Hand lever for the quill lock of a tailstock. It swings a quarter turn, from upright to lying back along the body, and turns a stud that must be tightened with 3.6 N m from a 50 N push. Careless users push with 100 N.

Datum is the outer face of a spacer, 17 mm across, on the stud's axis. The lever presses on that face with up to 5 kN. The stud's end is 9.97 mm in diameter and reaches 15.5 mm out from the face. A 4 x 18 mm spring pin crosses it 6 mm out and ties the two together. The body's side lies 13.5 mm inward of the datum where the lever rests, and fingers must fit between.

Coolant and bare hands reach it all day. Make 300 a year.

3.6 N m from 50 N needs at least 72 mm of radius. The arm reaches 81 mm from the ball's centre and leans out by 22 degrees, which leaves 75 mm about the stud. Without the lean only about 13 mm would remain between tip and body; with it there is about 44 mm for the fingers.

The whole profile is round, so it is turned in one piece from C45, with a centre hole in the tip for support, then polished and chromed against coolant.

A 20 mm ball forms the hub. One spot face, 6 mm from its centre, bears on the spacer; a second one trims the outside. The bore is 10 mm, and the pin passes through the ball's centre.

The arm grows from about 9 mm at the ball to 13 mm near the rounded tip, which fills the hand. 100 N at the end bends the neck to about 87 N/mm2. A 1 mm radius eases the corner there.

The model, in build123d:

```python
"""Lock lever. The origin is the ball's centre, 6 mm out from the spacer's face.
The arm runs along +z; the stud's outward end points 68 degrees from it, towards +x."""

from math import radians, tan
from build123d import *

POINT_ANGLE = 60
PIN_D = 4
BALL_D = 20
BALL_BORE = 10
BALL_IN = 6
BALL_OUT = 8.2
SPOT_D = 17
LEVER_L, LEVER_ROOT, LEVER_TIP, LEVER_END_R, LEVER_NECK_R = 81, 9, 13, 4.5, 1
LEVER_LEAN = 22
LEVER_PIP = 2  # centre hole for the lathe's tailstock
STUD_IN_LEVER = Rot(0, 90 - LEVER_LEAN, 0)
UP = (Align.CENTER, Align.CENTER, Align.MIN)
DOWN = (Align.CENTER, Align.CENTER, Align.MAX)


def lever_section():
    with BuildSketch() as sketch:
        Polygon((0, 0), (LEVER_ROOT / 2, 0), (LEVER_TIP / 2, LEVER_L), (0, LEVER_L), align=None)
        fillet(sketch.vertices().sort_by(Axis.X)[-1], LEVER_END_R)
        Circle(BALL_D / 2)
        split(bisect_by=Plane.YZ)
        fillet(sketch.vertices().sort_by_distance((LEVER_ROOT / 2, BALL_D / 2))[0], LEVER_NECK_R)
    return sketch.face()


with BuildPart() as part:
    revolve(Plane.XZ * lever_section())
    with Locations((0, 0, LEVER_L)):
        Cone(0, LEVER_PIP * tan(radians(POINT_ANGLE / 2)), LEVER_PIP, align=DOWN, mode=Mode.SUBTRACT)
    with Locations(STUD_IN_LEVER):
        Hole(BALL_BORE / 2, BALL_D)
        with Locations(Plane.XY.offset(BALL_OUT), -Plane.XY.offset(-BALL_IN)):
            Cylinder(SPOT_D / 2, BALL_D, align=UP, mode=Mode.SUBTRACT)
    with Locations(Plane.XZ):
        Hole(PIN_D / 2)

result = part.part
```
